Design the first reduction gear of a micro servo, which takes the drive from the motor and passes it on, at about 4,200 rpm and up to 4.7 mN·m when stalled. It spins on a fixed 1.2 mm pin between a 9-tooth pinion of module 0.2 (shift +0.35) on one side, 5.6 mm away, and a 38-tooth wheel of module 0.25 (shift −0.3) on the other, 6.0 mm away; both have a 22.5° pressure angle. From this gear's underside, the driving pinion spans −0.3 to 1.9 mm and the driven wheel 1.0 to 1.9, another gear turns above 2.15, and the gear rests on a pad 1.8 mm in radius with the floor 0.2 mm lower, or 0.35 in a track at radius 2.7. It runs in grease, indoors, and 500,000 are needed a year.

The two centre distances settle the teeth: 47 at module 0.2 for the wheel, and 10 at module 0.25 for the pinion. Moulding both as one nylon piece keeps them concentric and needs no joint. Nylon runs well on a steel pin in grease, and it fills the thin hub, which is only 0.37 mm between the bore and the pinion's roots.

The pinion's teeth bear the most: 4.7 mN·m over 1.25 mm is 3.8 N, on the 0.9 mm of face that meets the driven wheel. With one tooth carrying it all, about 3.5 N bends a root 0.43 mm thick from 0.32 mm above: 6 × 3.5 × 0.32 / (0.9 × 0.43²) is 40 MPa, and damp nylon yields at about 55. The wheel's teeth bear only 4.7 mN·m over 4.7 mm, or 1.0 N. A wheel face of 0.8 mm is enough for that and passes under the driven wheel with 0.2 mm to spare. The whole gear is 2.1 mm high, which leaves 0.05 mm to the gear above.

The bore is 1.24 mm, for 0.04 mm of play. A web sunk 0.2 mm into the underside hides the gate's stub. Over the track in the floor it has 0.55 mm of room.

CAD program (CadQuery, mm):

```python
"""First gear."""

from math import acos, cos, degrees, pi, radians, sin, tan
import cadquery as cq

STAGES = [(0.2, 9, 47), (0.25, 10, 38), (0.3, 8, 32), (0.4, 7, 23)]
TOOTH_FORMS = [(0.35, 0.92, 1.15, 0.25), (0.3, 0.98, 1.08, 0.25), (0.55, 0.82, 1.25, 0.2), (0.1, 1.02, 0.78, 0.2)]
PRESSURE_ANGLE, BACKLASH = 22.5, [0.05, 0.05, 0.04, 0.03]  # more where nylon swells, least at the output
GEAR_Z = [15.8, 16.8, 17.95, 20.1]  # undersides of the three compound gears and the output gear
WHEEL_FACE = [0.8, 0.9, 1.95, 3.75]
GEAR_TOP = [17.9, 20.05, 23.85]
SHAFT_D = 1.2
RUN_PLAY = 0.04
WEB_R, WEB_RIM, WEB_DEPTH = 1.8, 1.1, [0.2, 0.3, 0.55]  # the sunk web of each wheel, which hides its gate
INSIDE_R = 0.3


def polar(r, angle):
    return (r * cos(radians(angle)), r * sin(radians(angle)))


def teeth(z, stage, pinion, phase):
    """Involute teeth of a stage's pinion or wheel, with round roots; the first tooth points along phase."""
    m, count = STAGES[stage][0], STAGES[stage][1 if pinion else 2]
    shift, addendum, mate_addendum, tip_room = TOOTH_FORMS[stage]
    if not pinion:
        shift, addendum, mate_addendum = -shift, mate_addendum, addendum
    alpha, pitch_r = radians(PRESSURE_ANGLE), m * count / 2
    base_r, tip_r, root_r = pitch_r * cos(alpha), pitch_r + m * (addendum + shift), pitch_r - m * (mate_addendum + tip_room - shift)
    thickness = m * (pi / 2 + 2 * shift * tan(alpha)) - BACKLASH[stage] / 2
    involute = lambda a: tan(a) - a
    half = lambda r: degrees(thickness / (2 * pitch_r) + involute(alpha) - involute(acos(min(base_r / r, 1))))
    foot_r = max(base_r, root_r + 0.45 * m)
    radii = [foot_r + (tip_r - foot_r) * (k / 4) ** 1.5 for k in range(5)]
    outline = cq.Workplane("XY", origin=(0, 0, z)).moveTo(*polar(foot_r, phase - half(foot_r)))
    for k in range(count):
        a, step = phase + 360 * k / count, 360 / count
        outline = (
            outline
            .spline([polar(r, a - half(r)) for r in radii[1:]], includeCurrent=True)
            .threePointArc(polar(tip_r, a), polar(tip_r, a + half(tip_r)))
            .spline([polar(r, a + half(r)) for r in reversed(radii[:-1])], includeCurrent=True)
            .threePointArc(polar(root_r, a + step / 2), polar(foot_r, a + step - half(foot_r)))
        )
    return outline.close()


def gap_toward(stage, angle):
    """The phase of a stage's wheel that turns a tooth gap toward angle."""
    return angle + 180 / STAGES[stage][2]


stage = 0
wheel_side = 180
pinion_side = 0

height = GEAR_TOP[stage] - GEAR_Z[stage]
gear = teeth(0, stage, False, gap_toward(stage, wheel_side)).extrude(WHEEL_FACE[stage])
gear = gear.union(teeth(WHEEL_FACE[stage], stage + 1, True, pinion_side).extrude(height - WHEEL_FACE[stage]))

rim, depth = STAGES[stage][0] * STAGES[stage][2] / 2 - WEB_RIM, WEB_DEPTH[stage]
web = (
    cq.Sketch()
    .polygon([(WEB_R, 0), (rim, 0), (rim - INSIDE_R, depth), (WEB_R + INSIDE_R, depth), (WEB_R, 0)])
    .vertices(">Y")
    .fillet(INSIDE_R)
    .reset()
)
gear = gear.cut(cq.Workplane("XZ").placeSketch(web).revolve(360, (0, 0, 0), (0, 1, 0)))

gear = (
    gear.copyWorkplane(cq.Workplane("YX"))
    .pushPoints([(0, 0)])
    .cskHole(SHAFT_D + RUN_PLAY, SHAFT_D + 0.4, 60)
)

result = gear
```
